A motor's 6 mm power cable leaves through a threaded neck, and this nut has to seal it and hold it. Take the neck's shoulder as zero and measure outward along the cable.

The shoulder is 13 mm across. From it stands an M10 x 1 thread, 5.3 long, usable from 1.5. Against the thread's end lies a rubber bush, 8.6 outside and 2.7 long when free; tightened, it should be 2.2 long. Next comes a slit plastic cone: 8.8 at its base, 2.2 long, 15 degrees per side, narrowing outward. The nut must close it onto the cable.

The motor's side runs parallel, 8.8 mm from the cable's axis, so stay within a radius of 8. Fitters start the nut by hand and finish with a spanner at 0.4 N m. It gets hosed and knocked. 20,000 a year.

Tightening has to do two jobs at once: squeeze the bush and close the cone. So the bore is a thread followed by a matching 15° seat. The seat starts 7 mm inside the nut. With the bush at 2.2 mm, the nut stands 0.5 mm off the shoulder, so it never bottoms before the rubber is tight. The seat narrows to 7.4 mm at the mouth, where the cable passes freely.

I mould it in PA6-GF30, which doesn't rust and matches a torque of only 0.4 N m. The bore is cored and then tapped M10 x 1. About 3.3 mm of thread engages, three turns.

The nut is 9.7 mm long and about 13 across, which leaves over 2 mm to the motor's side. The first 5.4 mm carry 24 grooves for the fingers. From 6 mm on it is a 12 mm hexagon for the spanner. The wall over the thread is still about 1 mm at the thinnest places.

CAD program (build123d, mm):

```python
"""Gland nut. z = 0 is its inner end, 0.5 mm off the neck's shoulder once tightened; z runs outward along the cable."""

import math
from build123d import *

DRAFT = 1  # mouldings
NECK_D = 13
THREAD_D = 10
THREAD_PITCH = 1
THREAD_RUNOUT = 1.5
NUT_H = 9.7
NUT_RIBBED = 6
NUT_AF = 12
NUT_RIBS = 24
NUT_PARTING = NUT_RIBBED - 0.6
NUT_CONE, NUT_TAP = 7, 6.4  # where its cone begins and its thread ends
CLAW_D = 8.8
CLAW_CONE = 15
MIN_Z = (Align.CENTER, Align.CENTER, Align.MIN)


def tan(degrees):
    return math.tan(math.radians(degrees))


def outline(corners, plane=Plane.XY):
    """A face through (x, y) corners; a third number rounds that corner."""
    if sum(a[0] * b[1] - a[1] * b[0] for a, b in zip(corners, corners[1:] + corners[:1])) < 0:
        corners = corners[::-1]
    with BuildSketch() as sketch:
        with BuildLine():
            Polyline(*[c[:2] for c in corners], close=True)
        make_face()
        for x, y, *radius in corners:
            if radius:
                fillet(sketch.vertices().sort_by_distance((x, y, 0))[0], radius[0])
    return plane * sketch.face()


def section(corners):
    """Half a section, as (radius, z), to be revolved about z."""
    return outline(corners, Plane.XZ)


def inside(profile):
    """Half the section of a bore's hollow, from the axis out to the profile."""
    return section([(0, profile[0][1]), *profile, (0, profile[-1][1])])


thread_d = THREAD_D

rim, core = NECK_D / 2, (THREAD_D - THREAD_PITCH) / 2
mouth = [(THREAD_D / 2 + 0.3, 0), (THREAD_D / 2 + 0.1, THREAD_RUNOUT)]
with BuildPart() as nut:
    revolve(section([(0, 0), (rim - 0.05, 0), (rim + 0.05, NUT_PARTING), (rim, NUT_H - 0.4), (rim - 0.4, NUT_H), (0, NUT_H)]), Axis.Z)
    with Locations((0, 0, NUT_RIBBED)), PolarLocations(NUT_AF / 2, 6):
        with Locations(Rot(0, -DRAFT, 0)):
            Box(2, NUT_AF, NUT_H, align=(Align.MIN, Align.CENTER, Align.MIN), mode=Mode.SUBTRACT)
    with PolarLocations(rim + 0.05, NUT_RIBS, 180 / NUT_RIBS):
        Cone(0.42, 0.32, NUT_PARTING, align=MIN_Z, mode=Mode.SUBTRACT)
    revolve(inside([*mouth, (thread_d / 2, THREAD_RUNOUT + 0.1), (thread_d / 2, NUT_TAP), (core, NUT_TAP + 0.1), (core - 0.02, NUT_CONE - 0.1),
                    (CLAW_D / 2, NUT_CONE), (CLAW_D / 2 - (NUT_H - NUT_CONE) * tan(CLAW_CONE), NUT_H)]), Axis.Z, mode=Mode.SUBTRACT)

result = nut.part
```
